In a robot's wrist, a belt pulley has to turn a mitre gear that drives a second shaft at right angles. From the point where the axes cross, two ball bearings of 12 × 24 × 6 mm stand at 17 to 23 and 26.5 to 32.5 mm, with a 3.5 mm spacer ring between their inner rings and a 0.5 mm shim ring, 15 mm across, between the second and the pulley, and the pulley's hub, with an 11 mm bore, a 4 mm keyway and an M4 end screw with a washer to hold it, reaches from 33 to 46.3 mm; the mating gear has twelve teeth of module 2 with a 25° pressure angle, and the mesh is to be set by shims. Torque peaks at 5.7 N m in both directions, speed is up to 530 rpm in grease, and 3,000 a year are wanted.

Gear and shaft are one piece. A separate gear on a 12 mm shaft would need a joint of its own, and any play there would reach the tool. I turn it from 42CrMo4, mill the twelve teeth, harden them by induction and grind the journals.

Behind the teeth a 15 mm collar ends at 16.5 mm. That leaves 0.5 mm before the first bearing for the shim that sets the mesh. The 12 mm journal runs through both bearings and stops at 32.8 mm, just short of the pulley, so the hub clamps the bearings' inner rings, through the outer shim and the spacer, and not the shaft's step.

The pulley's seat is 11 mm and ends at 46 mm. The hub stands 0.3 mm over it, so the end screw really presses on the hub. A 12 mm key bears on about 10 × 1.5 mm: 5.7 N m / 5.5 mm / 15 mm² = 69 MPa. Its seat runs out at the shaft's end. The gear's front face has a shallow recess.

The part in CadQuery (millimetres):

```python
"""Mitre input."""

import math
import cadquery as cq

LEAD = 0.3
FIRM = 0.01
PITCH = 0.7
TAP_DRILL = 3.3
KEY = (4, 1.5)  # width, height above the shaft
WRIST_MOTOR_REACH = 18
PRONG_SEAT = 72
PULLEY_SHAFT = 11  # of the large pulleys
FLANGE_GEAR_TEETH, TWIST_PINION_TEETH = 70, 18
TRANSFER_AT = (FLANGE_GEAR_TEETH + TWIST_PINION_TEETH) / 2
MITRE_MODULE, MITRE_TEETH, MITRE_ANGLE, MITRE_ADDENDUM, MITRE_DEDENDUM = 2, 12, 25, 1.7, 2.3
MITRE_BACKLASH = 0.01  # of the module: the pair is shimmed to 0.04 of play, which is 11 minutes of arc at the gears
MITRE_BLANK = [(18, 7.4), (26.4, 10.8), (19, 14.5), (15, 14.5)]  # from the apex of the pitch cone
MITRE_RECESS = (16, 10.6)
KEY_LENGTH = 12  # it bears on 10 x 1.5: 69 MPa at the peak torque
MITRE_SHIMS = 16.5  # sets the mesh
SHAFT_END = PRONG_SEAT - TRANSFER_AT + WRIST_MOTOR_REACH
INPUT_KEY = 33.3


def spun(profile):
    """Revolves a closed profile of (diameter, level) points."""
    points = [(d / 2, level) for d, level in profile]
    return cq.Workplane("XZ").polyline(points).close().revolve(360, (0, 0, 0), (0, 1, 0))


def half_tooth(module, teeth, radius, pressure, backlash):
    """Half the angle that an involute tooth takes up at a radius."""
    involute = lambda a: math.tan(a) - a
    base = module * teeth / 2 * math.cos(math.radians(pressure))
    return (math.pi / 2 - backlash) / teeth + involute(math.radians(pressure)) - involute(math.acos(min(base / radius, 1)))


def mitre_flank():
    """One flank of a mitre gear's gap on the back cone, from the middle of the root to over the tip; the gap lies on +x."""
    virtual = MITRE_TEETH * math.sqrt(2)
    cone = MITRE_MODULE * virtual / 2
    section = [(-MITRE_DEDENDUM, 0.5)]
    for height in (-1.85, -1.1, -0.4, 0.3, 1, MITRE_ADDENDUM, 2.6):
        angle = math.pi / virtual - half_tooth(MITRE_MODULE, virtual, cone + height, MITRE_ANGLE, MITRE_BACKLASH)
        section.append(((cone + height) * math.cos(angle) - cone, max((cone + height) * math.sin(angle), 1.06)))
    return [cq.Vector((cone + height) / math.sqrt(2), across, (cone - height) / math.sqrt(2)) for height, across in section]


def mitre_gap():
    flank = mitre_flank()
    heel = [*flank, *[cq.Vector(p.x, -p.y, p.z) for p in reversed(flank)]]
    sections = [cq.Wire.makePolygon([p * size for p in heel], close=True) for size in (0.55, 1.1)]
    return cq.Workplane(obj=cq.Solid.makeLoft(sections, True))


def keyseat():
    """It runs out at the shaft's end."""
    width, height = KEY
    floor = PULLEY_SHAFT / 2 + height - width
    length = KEY_LENGTH + width
    return (
        cq.Workplane("YZ", origin=(floor, 0, 0))
        .center(0, INPUT_KEY + length / 2)
        .slot2D(length, width, 90)
        .extrude(PULLEY_SHAFT / 2 - floor)
    )


def input_tap(d=4, depth=9):
    deep = depth + 2.5 * PITCH
    drill_point = TAP_DRILL / 2 / math.tan(math.radians(70))
    return spun([
        (0, SHAFT_END - deep - drill_point),
        (TAP_DRILL, SHAFT_END - deep),
        (TAP_DRILL, SHAFT_END - depth),
        (d, SHAFT_END - depth),
        (d, SHAFT_END),
        (0, SHAFT_END),
    ])


# The turned blank, with lead-in chamfers
seat, end = 12 + FIRM, PULLEY_SHAFT - FIRM
shaft = spun([
    (0, 7.4),
    *MITRE_BLANK,
    (15, MITRE_SHIMS - LEAD),
    (15 - 2 * LEAD, MITRE_SHIMS),
    (seat, MITRE_SHIMS),
    (seat, 32.8),
    (end, 32.8),
    (end, SHAFT_END - LEAD),
    (end - 2 * LEAD, SHAFT_END),
    (0, SHAFT_END),
])

# The recess in the gear's face
bore, floor = MITRE_RECESS
shaft = shaft.cut(spun([(0, 7.4), (bore + 2 * LEAD, 7.4), (bore, 7.4 + LEAD), (bore, floor), (0, floor)]))

shaft = shaft.cut(keyseat()).cut(input_tap())

# The teeth
gap = mitre_gap()
for i in range(MITRE_TEETH):
    shaft = shaft.cut(gap.rotate((0, 0, 0), (0, 0, 1), i * 360 / MITRE_TEETH))

result = shaft
```
